Six strings pull 700 N on this piece, which is glued to a guitar's flat spruce top. The datum is the end of the nominal scale, on the centre line at the top's face. The saddle, 73 x 3.2 mm with round ends, is centred 3.5 mm behind it, turned 3.2° with the bass end back, and its crest stands 12.5 mm high. Below the saddle lies a pickup strip 1 mm thick, whose lead drops through a 3 mm hole 33 mm along to the bass side. The strings, up to 1.35 mm thick, are anchored by six pins, 5.4 mm at the collar with a 3° taper, 10.8 mm apart, and must leave them without a sharp bend. Each runs up a 2 mm wide groove in its pin, on the saddle's side. A plate inside the top backs it from 13 mm ahead of the datum to 31 behind. The player's palm rests here. Annual quantity: 3,000.

The foot is 150 x 28 mm, so the mean glue shear is about 0.17 N/mm². It runs from 6 mm ahead of the datum to 22 behind, so front to back it lies well within the plate. Rosewood is hard enough to hold the saddle and the pins' tapers.

The middle is 8.5 mm high. With the slot floor at 2.5 mm and the pickup in place, the saddle still sits 5 mm deep there. The wings sweep down to 3.5 mm to save weight, and the crown's edges are rounded for the palm.

The slot is 0.05 mm larger than the saddle, so it does not lean. Routing alone won't hold so close a fit in wood, so each saddle is lapped to its slot at set-up. Ahead of it stand nearly 6 mm of wood at the treble end and more elsewhere, which take the strings' forward push. Behind it, each string climbs from its pin in a 1.5 mm wide ramp at 30°. All this is routed from above, and the slot's round ends suit the cutter.

The edge where each ramp meets its pin hole is rounded to a radius of 2 mm at all six holes. Left sharp, it would bend a middle string by about 50° at a corner. The ramp's ball-nosed cutter rounds it in the same pass.

The model, in CadQuery:

```python
"""Bridge.

The origin is on the centre line at the top's face, at the neck joint: the brief's datum lies at y = 281.05.
+x is the bass side, +y the tail, +z up from the top.
"""

from math import radians, tan
import cadquery as cq

SCALE = 630.94
BODY_FRET = 14
NUT_Y = -SCALE * (1 - 2 ** (-BODY_FRET / 12))
BRIDGE_Y, BRIDGE_L, BRIDGE_W, BRIDGE_H, WING_H = 275, 150, 28, 8.5, 3.5
SADDLE_L = 73
SADDLE_T = 3.2
SETBACK = 3.5
SADDLE_SLANT = 3.2
SADDLE_FLOOR = 2.5
SADDLE_PLAY = 0.05
LEAD_D = 3
LEAD_X = 33
PIN_Y = 295
PIN_PITCH = 10.8
PIN_D = 5.4
PIN_TAPER = 3
RAMP_W, RAMP_ANGLE, RAMP_FLOOR = 1.5, 30, 6  # each string rises from its pin hole in a round-bottomed ramp
EDGE_R = 2  # of the edge where ramp and pin hole meet, so that the string does not bend sharply
SADDLE = cq.Location((0, NUT_Y + SCALE + SETBACK, 0), (0, 0, 1), SADDLE_SLANT)
LEAD = (SADDLE * cq.Location((LEAD_X, 0, 0))).toTuple()[0]
PIN_X = [(k - 2.5) * PIN_PITCH for k in range(6)]


def bridge_body():
    rise = BRIDGE_H - 1 - WING_H
    wing_r = ((60 - 41) ** 2 + rise**2) / (2 * rise)  # arc leaves the flat of the wing tangentially
    body = (
        cq.Workplane("XZ", origin=(0, BRIDGE_Y, 0))
        .moveTo(-BRIDGE_L / 2, 0)
        .lineTo(-BRIDGE_L / 2, WING_H)
        .lineTo(-60, WING_H)
        .radiusArc((-41, BRIDGE_H - 1), -wing_r)
        .threePointArc((0, BRIDGE_H), (41, BRIDGE_H - 1))
        .radiusArc((60, WING_H), -wing_r)
        .lineTo(BRIDGE_L / 2, WING_H)
        .lineTo(BRIDGE_L / 2, 0)
        .close()
        .extrude(-BRIDGE_W)
    )
    edges = (  # front and back edges of the crown are rounded
        cq.Workplane(origin=(0, BRIDGE_Y, 0))
        .box(2 * BRIDGE_L, BRIDGE_W, BRIDGE_H + 0.2, centered=(True, False, False))
        .edges("|X and >Z")
        .fillet(3.5)
    )
    return body.intersect(edges)


def pin_radius(depth):
    """Of a pin's seat, so far under the bridge's crown."""
    return PIN_D / 2 - depth * tan(radians(PIN_TAPER / 2))


def ramp_section():
    """Across a ramp, where it leaves the rounded edge; z runs up the ramp."""
    start = EDGE_R * tan(radians(45 - RAMP_ANGLE / 2)) - 0.12  # less a little for the pin hole's taper
    return cq.Workplane(origin=(0, RAMP_W / 2 + 1, start)).slot2D(2 + RAMP_W, RAMP_W, 90)


saddle_slot = (
    cq.Workplane(cq.Plane(SADDLE))
    .workplane(offset=SADDLE_FLOOR)
    .slot2D(SADDLE_L + SADDLE_PLAY, SADDLE_T + SADDLE_PLAY)
    .extrude(BRIDGE_H)
)
edge_y = -EDGE_R - RAMP_W / 2 - 1  # axis of the rounded edge, from the section's middle
ramp = (
    ramp_section()
    .extrude(BRIDGE_H)
    .union(ramp_section().revolve(90 - RAMP_ANGLE, (0, edge_y, 0), (-1, edge_y, 0)))  # over the edge, into the pin hole
    .rotate((0, 0, 0), (1, 0, 0), 90 - RAMP_ANGLE)
    .translate((0, PIN_Y - PIN_D / 2, RAMP_FLOOR))
)
pin_seat = cq.Workplane(
    obj=cq.Solid.makeCone(pin_radius(BRIDGE_H), pin_radius(0), BRIDGE_H, pnt=cq.Vector(0, PIN_Y, 0))
)

bridge = bridge_body().cut(saddle_slot)
for x in PIN_X:
    bridge = bridge.cut(ramp.translate((x, 0, 0)))
for x in PIN_X:
    bridge = bridge.cut(pin_seat.translate((x, 0, 0)))
bridge = bridge.cut(cq.Workplane(origin=LEAD).circle(LEAD_D / 2).extrude(BRIDGE_H, both=True))

result = bridge
```
